- Connects the piston rod of a hydraulic ankle to a pair of links.
- Datum: axis of the link pin, z up the rod.
- Pin: 8 mm, in two bushes of 10 mm outside with 15 x 1 mm flanges, pressed in from both sides; each has a 1 mm bend under its flange. The links' inner faces are 21.2 mm apart.
- Rod: 13.94 mm, chamfered to 13.1 mm at its end face, which lies at z = 7.5, tapped M8 x 1, 11.5 mm deep.
- Below: another lug comes within 7.4 mm of the axis.
- Forefoot load pushes up with 9.3 kN; heel strike pulls down with 2.3 kN. The pin turns about 13° in it at each step.
- Outside the seals: water, grit, sweat.
- For 1,500 ankles a year, one in each.

The large force is a push, so I let a shoulder carry it and keep the thread for the pull. The flat top, 13.2 mm wide, meets the rod's end on about 85 mm² round the thread, which makes 110 MPa. The M8 x 1 stud is 10 mm long, with a 6.5 mm relief at its foot so that the shoulder seats fully. Heel strike puts 70 MPa on that relief.

The eye is 19 mm wide; with both flanges it measures 21 mm and keeps 0.1 mm a side between the links. Its 10 mm bore is chamfered 1.2 mm for the bushes' bends. Round the lower half the radius is 7 mm, which leaves a 2 mm wall where only the pull acts, and clears the lug below.

It is 420 stainless: the eye is milled and reamed, the stud turned on it, then it is hardened and the bore ground, so that the bushes take their size from a true seat.

CAD program (FreeCAD, mm):

```python
"""Rod eye."""

import math
import FreeCAD as App
import Part
from FreeCAD import Vector

ROD = 14
FINE_PITCH = 1
STUD_D = 8
STUD_L = 10
STUD_RELIEF_D = 6.5
BASE_W = 19
LINK_BUSH = (8, 10, 9.5, 15)
SEAT_CHAMFER = 1.2
EYE_R, EYE_TOP, EYE_TOP_W = 7, 7.5, 13.2


def polar(radius, angle):
    return radius * math.cos(math.radians(angle)), radius * math.sin(math.radians(angle))


def half_section(points):
    """The half section (radius, height) of a round piece."""
    corners = [Vector(r, 0, z) for r, z in points]
    return Part.Face(Part.makePolygon(corners + corners[:1]))


def ring_section(inner_d, outer_d, z, height):
    inner, outer = inner_d / 2, outer_d / 2
    return half_section([(inner, z), (outer, z), (outer, z + height), (inner, z + height)])


def land(d, z0, z1, first=0.0, last=0.0):
    """A length of one diameter in a half section, with a chamfer at either end (negative in a bore)."""
    r = d / 2
    start = [(r - first, z0), (r, z0 + abs(first))] if first else [(r, z0)]
    return start + ([(r, z1 - abs(last)), (r - last, z1)] if last else [(r, z1)])


def turned(section):
    return section.revolve(Vector(0, 0, 0), Vector(0, 0, 1), 360)


def bush_seat(d):
    """A bore across the lug, chamfered at both mouths."""
    return turned(half_section([(0, -BASE_W / 2), *land(d, -BASE_W / 2, BASE_W / 2, -SEAT_CHAMFER, -SEAT_CHAMFER), (0, BASE_W / 2)]))


STUD_OUTSIDE = land(STUD_D, EYE_TOP, EYE_TOP + STUD_L, 0, 0.6)


def eye_outline():
    corner = (EYE_TOP_W / 2, EYE_TOP)
    x, z = polar(EYE_R, math.degrees(math.atan2(EYE_TOP, corner[0]) - math.acos(EYE_R / math.hypot(*corner))))
    right, left = Vector(x, 0, z), Vector(-x, 0, z)
    top = Part.makePolygon([right, Vector(corner[0], 0, EYE_TOP), Vector(-corner[0], 0, EYE_TOP), left])
    arc = Part.Arc(left, Vector(0, 0, -EYE_R), right).toShape()
    return Part.Face(Part.Wire(top.Edges + [arc]))


eye = eye_outline()
eye.translate(Vector(0, -BASE_W / 2, 0))
eye = eye.extrude(Vector(0, BASE_W, 0))

stud = turned(half_section([(0, EYE_TOP), *STUD_OUTSIDE, (0, EYE_TOP + STUD_L)]))
stud = stud.cut(turned(ring_section(STUD_RELIEF_D, ROD, EYE_TOP, 1.5 * FINE_PITCH)))

eye = eye.fuse(stud)
eye = eye.cut(bush_seat(LINK_BUSH[1]).rotated(Vector(0, 0, 0), Vector(1, 0, 0), 90))

result = eye.removeSplitter()
Part.show(result)
```
